- This plate divides a small gearbox and carries the rear end of its output shaft.
- Datum: the shaft's axis; angles run anticlockwise, seen from the front.
- On the axis: a steel pivot, 0.98 mm, turning at 600 rpm. The 1.38 mm step in front of it lands on the plate with up to 50 N when a wheel is pushed on the shaft, which then stands still. A knock can also press the pivot sideways with 50 N.
- At radius 3.8, 214 degrees: a fixed 0.98 mm pin, entering from the front.
- At radius 3.8, 57 degrees: a spinning pinion, 2.68 mm across, passes right through.
- At radius 5.25, 150 and 330 degrees: post stems of 2.5 mm enter from behind. Post shoulders and collars, both 3.4 mm across, clamp the plate.
- Surrounding sleeve: 15 mm bore.
- Axial room between the wheel behind and the shaft's step: 1.45 mm, running gaps included. On the axis the motor's pinion, 2.88 mm across, comes nearer: 1.275 mm from the step, running gaps included.
- Greased. 200,000 a year.

The 50 N push sets the thickness. Between posts 10.5 mm apart it bends the plate with 50 × 10.5/4 = 131 N mm. Across the window and the centre hole 10.3 mm of width is left, so at 0.8 mm thick the stress is about 120 MPa. Half-hard brass strip takes that, and 0.57 mm stays free to the wheel behind. To the motor's pinion it is 0.4 mm, of which the rotor's end play can take 0.15.

A flat disc with round holes suits stamping, with the bearing holes sized afterwards. It is 14.7 mm across, so the fixed pin, with 0.02 mm of play, and the posts, with 0.05, locate it and not the sleeve. The window is 3.4 mm, 0.36 clear of the pinion all round.

The pin's hole is chamfered in front and the stems' holes behind, each on the side where its pin or stem enters. The pivot's hole stays sharp: the ring round it, only 0.71 mm², is the thrust bearing and sees 70 MPa. That comes only with the shaft at rest, and is well under the brass's yield.

The part in CadQuery (millimetres):

```python
"""Middle plate. The face round the pivot's hole is the output shaft's thrust bearing."""

from math import cos, radians, sin
import cadquery as cq

PLAY = 0.05
LEAD_IN = 0.15
MIDDLE_D = 14.7
MIDDLE_T = 0.8
WINDOW_D = 3.4  # lets the first pinion through the middle plate
POST_R, POST_AT = 5.25, 150
STEM_D = 2.5
PIN_HOLE, PIN_A_AT, PIN_B_AT, CENTRES = 1, 57, 214, 3.8
PIVOT_HOLE = 1


def polar(r, angle):
    return r * cos(radians(angle)), r * sin(radians(angle))


def pair(r, angle):
    return [polar(r, angle), polar(r, angle + 180)]


PIN_A, PIN_B = polar(CENTRES, PIN_A_AT), polar(CENTRES, PIN_B_AT)
POSTS = pair(POST_R, POST_AT)


plate = cq.Workplane("XY").circle(MIDDLE_D / 2).extrude(MIDDLE_T)
plate = (
    plate.faces(">Z").workplane(origin=(0, 0, 0))
    .pushPoints([PIN_B]).hole(PIN_HOLE)
    .faces(">Z").edges(cq.selectors.RadiusNthSelector(0)).chamfer(LEAD_IN)
)
plate = plate.faces(">Z").workplane(origin=(0, 0, 0)).hole(PIVOT_HOLE)
plate = (
    plate.faces(">Z").workplane(origin=(0, 0, 0))
    .pushPoints(POSTS).hole(STEM_D + PLAY)
    .faces("<Z").edges(cq.selectors.RadiusNthSelector(1)).chamfer(LEAD_IN)
)
plate = (
    plate.faces(">Z").workplane(origin=(0, 0, 0))
    .pushPoints([PIN_A]).hole(WINDOW_D)
)

result = plate
```
